- Leads one phase of a motor's current between a cable terminal and a contact tip: 50 A continuous, at 3.5 A/mm² or less.
- It lies flat on an insulating deck. Distances run along the part from the moving carrier's axis; the carrier fills the first 5 mm.
- Tip: 8 mm across, brazed on top at 13 mm. The moving contact lands there with 7 N, up to 30 times an hour.
- Deck: kerbs 12.2 mm apart at 11 to 13 mm, and an M3 threaded insert at 38 mm. The chamber is 17 mm wide.
- Terminal box: centred at 49 mm and 11 mm long, with a window 8.4 mm wide. Its set screw presses a cable core or a copper link onto the part. The window allows 2 mm for the part.
- At two of the six places a control wire's fork goes under the M3 screw.
- 120,000 a year.

Fifty amperes at 3.5 A/mm² need at least 14.3 mm² of copper. A flat bar of 2 mm ETP copper gives that, can be blanked in one die and lies flat on the deck, which takes the blows of the moving contact. Silver plating keeps its joints from oxidising.

The bar is 12 mm wide, which leaves 2 mm beside the brazed tip and fits between the kerbs. It starts 8 mm from the axis, 3 mm clear of the carrier. The 3.2 mm fixing hole leaves (12 − 3.2) × 2 = 17.6 mm², or 2.8 A/mm².

At 43 mm the bar narrows to an 8 mm tongue, so that the terminal box can slide over it. Here 50 / (8 × 2) = 3.1 A/mm², the highest value in the part. The tongue runs the full length of the box, and the screw clamps the core straight onto copper, so the current need not pass through the box.

Turned end for end, the same part serves both ends of all three poles.

CAD program (build123d, mm):

```python
"""Main contact."""

from build123d import *

DRAFT = 0.5
BAR_W = 12
BAR_T = 2
TIP_Y = 13
FIX_Y = 38
TERMINAL_Y = 49
CAGE = (13, 11)
TONGUE_W = 8
FIX_HOLE = 3.2
MIDDLE = [(0, 0)]


def boss(size, z0, z1, at=MIDDLE, r=0, end_r=0, draft=DRAFT, sides=0, mode=Mode.ADD):
    """A drafted extrusion that narrows from z0 to z1. size: a diameter, (width, height) or (x0, x1, y0, y1).
    r rounds its corners, end_r the edges at z1."""
    with BuildSketch(Plane.XY.offset(z0)) as plan:
        with Locations(*at):
            if sides:
                RegularPolygon(size / 2, sides, major_radius=False)
            elif not isinstance(size, tuple):
                Circle(size / 2)
            elif len(size) == 2:
                Rectangle(*size)
            else:
                with Locations((size[0], size[2])):
                    Rectangle(size[1] - size[0], size[3] - size[2], align=Align.MIN)
        if r:
            fillet(plan.vertices(), r)
    solid = extrude(plan.sketch, abs(z1 - z0), taper=draft, mode=Mode.PRIVATE)
    if end_r:
        solid = Compound([s.fillet(end_r, s.edges().group_by(Axis.Z)[-1]) for s in solid.solids()])
    add(solid if z1 > z0 else solid.mirror(Plane.XY.offset(z0)), mode=mode)


def pocket(size, z0, z1, at=MIDDLE, **how):
    boss(size, z0, z1, at, mode=Mode.SUBTRACT, **how)


def hole(size, z0, z1, at=MIDDLE, **how):
    pocket(size, z0, z1, at, draft=0, **how)


start = TIP_Y - 5
fix = (0, FIX_Y)
terminal = TERMINAL_Y

way = 1 if terminal > start else -1
with BuildPart() as p:
    with BuildSketch() as s:
        for width, end in ((BAR_W, terminal - way * (CAGE[1] / 2 + 0.5)), (TONGUE_W, terminal + way * CAGE[1] / 2)):
            with Locations((0, (start + end) / 2)):
                Rectangle(width, abs(end - start))
        fillet(s.vertices(), 0.8)
    extrude(amount=BAR_T)
    hole(FIX_HOLE, 0, BAR_T, [fix])

result = p.part
```
